You design the large gear on a rover's steering column. A pinion 67.5 from the column's axis drives it and must turn four times as fast; we cut the pinion to match your teeth, around a 12 mm motor shaft. The gear turns on a bought friction torque limiter: a bush of 40 carries wheels 14 wide, between two linings of 57 outside diameter, and they slip at 55 N m. The drive's rated torque is 39 N m at the column, reversing all day over ±27°, so the same few teeth do all the work. Pillars leave a radius of 63 free. It sits indoors in the equipment box, lightly greased. Five a year.

The centres and the ratio leave few modules. Module 1.5 gives 18 and 72 teeth and a pinion with a sound wall round its shaft. Module 1 would also divide, but would raise the teeth's bending by half. At the slip torque the tooth force is 55 / 0.054 = 1,020 N, and bending about 1,020 / (14 × 1.5 × 0.43) = 113 MPa.

The flanks are harder pressed: 475 × √(722 / (14 × 27) × 1.25) is some 730 MPa at rated torque. Soft C45 would pit, above all as the same teeth always work, so they are hobbed and then hardened by induction. The 40 mm bore is ground after that, since heat moves it.

Ten windows of 16 on a 39 mm radius save about 0.2 kg. They start 2.5 outside the linings, whose faces stay whole, and leave 5 under the teeth.

The part in CadQuery (millimetres):

```python
"""Steering gear. It is centred on the torque limiter's bush, and gripped between its linings."""

import math
import cadquery as cq

SEAT_LEAD = 0.4  # the chamfer at a seat's mouth
MODULE = 1.5
GEAR_TEETH = 72
GEAR_FACE = 14
BACKLASH = 0.08
GEAR_WINDOWS = (16, 39, 10)  # diameter, radius and number of the windows
LIMITER_BUSH = 40


def gear_outline(teeth):
    """Involute teeth; the first is centred on +x."""
    r = MODULE * teeth / 2
    base, root, tip = r * math.cos(math.radians(20)), r - 1.25 * MODULE, r + MODULE
    involute = lambda radius: math.tan(math.acos(base / radius)) - math.acos(base / radius)
    half = lambda radius: (math.pi * MODULE / 2 - BACKLASH) / 2 / r + involute(r) - involute(max(radius, base))
    point = lambda radius, a: (radius * math.cos(a), radius * math.sin(a))
    low, step = max(base, root), 2 * math.pi / teeth
    outline = cq.Workplane("XY").moveTo(*point(root, -half(low)))
    for a in (k * step for k in range(teeth)):
        if low > root:
            outline = outline.lineTo(*point(low, a - half(low)))
        outline = (
            outline.threePointArc(point(r, a - half(r)), point(tip, a - half(tip)))
            .threePointArc(point(tip, a), point(tip, a + half(tip)))
            .threePointArc(point(r, a + half(r)), point(low, a + half(low)))
        )
        if low > root:
            outline = outline.lineTo(*point(root, a + half(low)))
        outline = outline.threePointArc(point(root, a + step / 2), point(root, a + step - half(low)))
    return outline.close()


r = LIMITER_BUSH / 2
window_diameter, window_radius, window_count = GEAR_WINDOWS
gear = (
    gear_outline(GEAR_TEETH)
    .extrude(GEAR_FACE)
    .faces(">Z")
    .workplane(origin=(0, 0, GEAR_FACE))
    .hole(2 * r)
)
gear = gear.edges("%CIRCLE").filter(lambda edge: abs(edge.radius() - r) < 0.01).chamfer(SEAT_LEAD)
gear = (
    gear.faces(">Z")
    .workplane(origin=(0, 0, GEAR_FACE))
    .polarArray(window_radius, 45, 360, window_count)
    .hole(window_diameter)
)

result = gear
```
